Inside each wheel hub of the mower a planetary gear drives the hub's shell, and the outermost gear is still missing. Measure from the ledge at the bottom of its seat, towards the open side.

The seat is a 90 mm bore in the aluminium shell, 9 mm deep. The shell is cast, and the floor behind the ledge can be shaped to suit you, to 3 mm deep. Three acetal planets with 30 teeth, module 1, 20°, run on a circle of 24 mm radius round a sun with 18 teeth. Their faces lie from 0.5 to 8 mm off the ledge.

The wheel takes 6 N m steadily and 12 at peak, in both directions. The hub warms up by some 40 °C in work, and is greased and sealed. With four wheels per mower, that's 120,000 a year.

Planets and sun fix the teeth: 18 + 2 × 30 = 78, on a pitch radius of 39 mm. At 8 mm wide the ring covers the planets' whole face. At peak each planet passes on 12 N m / 3 / 39 mm = 103 N.

The ring is pressed in with 0.08 mm of interference, but aluminium outgrows steel: 90 mm × 10 millionths × 40 °C takes 0.036 mm of that away. So the press only centres the ring, and four dogs on its inner face carry the torque into pockets in the shell's floor. Each is 8 mm wide, 2.9 mm deep radially and 2.5 mm high. At peak a dog takes 70 N, about 3 MPa in shear.

Sintering suits this shape and number: internal teeth are slow to cut, while here the tool forms the teeth and its upper punch the dogs. The dogs stand outside the tooth roots and lean by 6°, so the punch comes away cleanly.

The part in build123d (millimetres):

```python
"""Ring gear. The seat's ledge is at z = 3 and its open side towards -z; the dogs point to +z."""

from functools import cache
from math import acos, atan2, copysign, cos, pi, radians, sin, tan
from build123d import *

UP = (0, 0, 1)
CUT = Mode.SUBTRACT
CAP_ANGLE = 45
HUB_MODULE = 1
RING_TEETH = 78
RING_D = 90
HUB_GEAR_Z = (-5, 2.5)
RING_DOG, DOG_HEIGHT, DOGS = [(41.2, 4, 0.8), (44.1, 4, 0.8)], 2.5, 4  # they carry the wheel's torque into the shell
CARRIER_Z = (3, 6.5)


def slope(angle):
    return tan(radians(angle))


def both(half):
    """The whole outline from its right half, where v runs across."""
    return [*half, *((u, -v, *r) for u, v, *r in reversed(half) if v)]


def outline(corners, at=0, inset=0, along="z"):
    """A sketch with rounded corners, square to an axis; inset draws its edges in."""
    spot = lambda p: {"z": (p.X, p.Y, at), "x": (at, p.X, p.Y), "y": (p.X, at, p.Y)}[along]
    points = [Vector(u, v) for u, v, _ in corners]
    hand = copysign(1, sum(a.cross(b).Z for a, b in zip(points, points[1:] + points[:1])))
    bends = []
    for k, p in enumerate(points):
        a, b = (p - points[k - 1]).normalized(), (points[(k + 1) % len(points)] - p).normalized()
        turn = atan2(a.cross(b).Z, a.dot(b))
        p += Vector(-a.Y - b.Y, a.X + b.X) * (hand * inset / (1 + a.dot(b)))
        r = corners[k][2] and max(corners[k][2] - inset * copysign(1, turn * hand), 0.4)
        reach = r * tan(abs(turn) / 2)
        bends.append([p - a * reach, p + (b - a).normalized() * (r / cos(turn / 2) - r), p + b * reach] if r else [p])
    edges = []
    for bend, following in zip(bends, bends[1:] + bends[:1]):
        if len(bend) == 3:
            edges.append(Edge.make_three_point_arc(*map(spot, bend)))
        edges.append(Edge.make_line(spot(bend[-1]), spot(following[0])))
    return Face(Wire(edges))


def drafted(wide, narrow, inset=0, angle=1):
    """Two levels with draft between them."""
    return [(wide, inset), (narrow, inset + abs(narrow - wide) * slope(angle))]


def taper(corners, levels, along="z", mode=Mode.ADD):
    """One outline lofted through levels."""
    loft([outline(corners, at, inset, along) for at, inset in levels], ruled=True, mode=mode)


def section(profile):
    """The half section (r, z) of a round piece."""
    return Face(Wire.make_polygon([(r, 0, z) for r, z in profile]))


def set_round(profile, places, way, within=None, outside=None, mode=Mode.ADD):
    """A round feature at each place, its axis along way, trimmed to a body if one is given."""
    feature = Solid.revolve(section(profile), 360, Axis.Z)
    copies = [Plane(place, z_dir=way).location * feature for place in places]
    copies = [copy & within if within else copy - outside if outside else copy for copy in copies]
    add([solid for copy in copies for solid in copy.solids()], mode=mode)


def pegs(places, steps, way=UP, mode=Mode.ADD, **trim):
    """Posts or holes; steps are (distance along way, diameter)."""
    set_round([(0, steps[0][0]), *((d / 2, s) for s, d in steps), (0, steps[-1][0])], places, way, mode=mode, **trim)


def teeth(module, count, thinning=0.1, inner=False):
    """The sketch of an involute spur gear with a tooth on +x; inner gives the room in a ring gear."""
    pitch = module * count / 2
    base = pitch * cos(radians(20))
    root, tip = pitch - module * (0.9 if inner else 1.25), pitch + module * (1.25 if inner else 1)
    involute = lambda r: tan(a := acos(min(base / r, 1))) - a
    half = lambda r: (pi * module / 2 + (thinning if inner else -thinning)) / (2 * pitch) + involute(pitch) - involute(r)
    at = lambda r, a: (r * cos(a), r * sin(a))
    low = max(root, base)
    edges = []
    for k in range(count):
        mid = 2 * pi * k / count
        rising, falling = ([at(r, mid + side * half(r)) for r in (low, (low + tip) / 2, tip)] for side in (-1, 1))
        foot, next_foot = at(root, mid + half(low)), at(root, mid + 2 * pi / count - half(low))
        edges += [Edge.make_three_point_arc(*rising), Edge.make_line(rising[2], falling[2]), Edge.make_three_point_arc(*falling[::-1])]
        if low > root:
            edges += [Edge.make_line(falling[0], foot), Edge.make_line(next_foot, at(low, mid + 2 * pi / count - half(low)))]
        edges.append(Edge.make_three_point_arc(foot, at(root, mid + pi / count), next_foot))
    return Face(Wire(edges))


@cache
def make_ring_gear():
    low, top = HUB_GEAR_Z[0], CARRIER_Z[0]
    with BuildPart() as dog:
        taper(both(RING_DOG), drafted(top, top + DOG_HEIGHT, 0, 6))
    with BuildPart() as ring:
        pegs([(0, 0, 0)], [(low, RING_D + 0.08), (top, RING_D + 0.08)])
        with PolarLocations(0, DOGS, CAP_ANGLE):
            add(dog.part)
        extrude(Location((0, 0, low), 180 / RING_TEETH) * teeth(HUB_MODULE, RING_TEETH, inner=True), top - low, dir=UP, mode=CUT)
    return ring.part


result = make_ring_gear()
```
